On top of the vehicle's cabinet we need a desk-like housing for the controls, read and used by a person standing in front of it. Sizes are from the wall at its back, the deck it stands on and the centre line.

- Deck: 4 mm ABS, with 8 mm holes over M6 threads in the steel shelf right under it, 280 from the wall, at ±240 and ±720.
- Steel end plates, 4 mm thick, close it; their outer faces are at ±820.
- A hood stands on three M6 posts, 200 above the deck and 130 from the wall, at 0 and ±700.
- An antenna with an M12 stud stands at the same height, 158 from the wall, 470 to the right.
- The terminal, 260 × 140, needs a window of 216 × 112 and M4 screws at ±118, ±58.
- A key switch and a start button, both for 22.5 mm holes, go at the right-hand end.

Leads come up from below. Dry hall, 25 a year.

The housing needs a top for the hood, a face for the controls and a foot for the screws. One sheet with two bends gives all three, open below for the leads. I use 3 mm DC01: it bends cleanly, the steel end plates weld to it, and it takes paint.

The face leans back 20 degrees from upright, so a standing person looks onto it more squarely. It is about 210 mm long, which leaves room above and below the 140 mm terminal, centred 108 mm up. The top is still 186 mm deep and carries the hood's posts and the antenna.

The foot is a 32 mm flange, bent outward so that its four screws can be reached from outside. The sheet is 1,632 mm wide, to fit between the end plates, and stops 2 mm short of the wall.

Key and button sit one above the other, 790 mm to the right. All openings are laser-cut before bending.

CAD program (build123d, mm):

```python
"""Console.

The wall's face is at x = -180 and the console lies toward -x; the deck's top is at z = 1220; y is zero on the centre line and left is +y.
"""

import math
from build123d import *

ADD, CUT = Mode.ADD, Mode.SUBTRACT


def sin(a):
    return math.sin(math.radians(a))


def cos(a):
    return math.cos(math.radians(a))


def tan(a):
    return math.tan(math.radians(a))


def grid(xs, ys):
    return [(x, y) for x in xs for y in ys]


BULK_X = -170
BULK_T = 10
BULK_BACK = BULK_X - BULK_T
ANTENNA_AT = (-338, -470)
DECK_Z1 = 1220
CONSOLE_HALF, CONSOLE_X0, CONSOLE_TOP, CONSOLE_SLOPE, CONSOLE_T, CONSOLE_END_T = 820, -440, 1420, 20, 3, 4
CONSOLE_BACK, CONSOLE_FLANGE, CONSOLE_SCREW_Y = BULK_BACK - 2, 32, (-720, -240, 240, 720)
CONSOLE_SCREW_X = CONSOLE_X0 - 20
KEY_AT = (-790, 48)
BUTTON_AT = (-790, 150)
TERMINAL_AT, TERMINAL_SIZE, TERMINAL_SCREWS = (0, 108), (260, 140), grid((-118, 118), (-58, 58))
HOOD_X = -310
STANDOFF_Y = (-700, 0, 700)


def rod(d, z0, z1, at=((0, 0),), mode=ADD):
    """Upright cylinders, or holes, from z0 to z1."""
    with Locations(*[(x, y, (z0 + z1) / 2) for x, y in at]):
        Cylinder(d / 2, abs(z1 - z0), mode=mode)


def peg(d, length, starts, way, mode=ADD):
    """Cylinders, or holes, that run from each start along a direction."""
    with Locations(*[Plane(p, z_dir=way).location for p in starts]):
        Cylinder(d / 2, length, align=(Align.CENTER, Align.CENTER, Align.MIN), mode=mode)


CLEAR = {3: 3.4, 4: 4.5, 5: 5.5, 6: 6.6, 8: 9, 10: 11, 12: 13.5, 16: 17.5}


def outline(*points, mode=ADD):
    """A polygon; a third number rounds that corner."""
    face = Face(Wire.make_polygon([p[:2] for p in points]))
    for x, y, r in (p for p in points if len(p) == 3):
        face = face.fillet_2d(r, [face.vertices().sort_by_distance((x, y, 0))[0]])
    add(face if face.normal_at().Z > 0 else -face, mode=mode)


def folded(t, *points):
    """The section of bent sheet: one face follows the points and the metal lies to their left; a third number is a bend's inside radius."""
    spots = [Vector(p[:2]) for p in points]
    ways = [(b - a).normalized() for a, b in zip(spots, spots[1:])]
    lefts = [Vector(-w.Y, w.X) for w in ways]
    near, far = [spots[0]], [spots[0] + lefts[0] * t]
    for k, (x, y, r) in enumerate(points[1:-1]):
        turns_left = ways[k].cross(ways[k + 1]).Z > 0
        other = spots[k + 1] + (lefts[k] + lefts[k + 1]) * (t / (1 + lefts[k].dot(lefts[k + 1])))
        near.append((x, y, r + t * turns_left))
        far.append((other.X, other.Y, r + t * (not turns_left)))
    ends = [spots[-1], spots[-1] + lefts[-1] * t]
    outline(*[(p.X, p.Y) if isinstance(p, Vector) else p for p in (*near, *ends, *far[::-1])])


RIGHT = (0, -1, 0)
FACE_UP = Vector(sin(CONSOLE_SLOPE), 0, cos(CONSOLE_SLOPE))
FACE_OUT = Vector(-cos(CONSOLE_SLOPE), 0, sin(CONSOLE_SLOPE))


def on_console(y, up):
    return Vector(CONSOLE_X0, y, DECK_Z1 + CONSOLE_T) + FACE_UP * up


CONSOLE_HEAD_X = CONSOLE_X0 + (CONSOLE_TOP - DECK_Z1 - CONSOLE_T) * tan(CONSOLE_SLOPE)

foot = DECK_Z1 + CONSOLE_T
with BuildPart() as console:
    with BuildSketch(Plane.XZ):
        folded(CONSOLE_T, (CONSOLE_BACK, CONSOLE_TOP), (CONSOLE_HEAD_X, CONSOLE_TOP, CONSOLE_T), (CONSOLE_X0, foot, CONSOLE_T), (CONSOLE_X0 - CONSOLE_FLANGE, foot))
    extrude(amount=CONSOLE_HALF - CONSOLE_END_T, both=True)
    rod(CLEAR[6], DECK_Z1, foot, [(CONSOLE_SCREW_X, y) for y in CONSOLE_SCREW_Y], CUT)
    rod(CLEAR[6], CONSOLE_TOP - CONSOLE_T, CONSOLE_TOP, [(HOOD_X, y) for y in STANDOFF_Y], CUT)
    rod(12.5, CONSOLE_TOP - CONSOLE_T, CONSOLE_TOP, [ANTENNA_AT], CUT)
    peg(22.5, CONSOLE_T, [on_console(*KEY_AT), on_console(*BUTTON_AT)], -FACE_OUT, CUT)  # IEC 60947-5-1 mounting holes
    with BuildSketch(Plane(on_console(*TERMINAL_AT), x_dir=RIGHT, z_dir=FACE_OUT)):
        RectangleRounded(TERMINAL_SIZE[0] - 44, TERMINAL_SIZE[1] - 28, 4)
        with Locations(*TERMINAL_SCREWS):
            Circle(CLEAR[4] / 2)
    extrude(amount=-CONSOLE_T, mode=CUT)

result = console.part
```
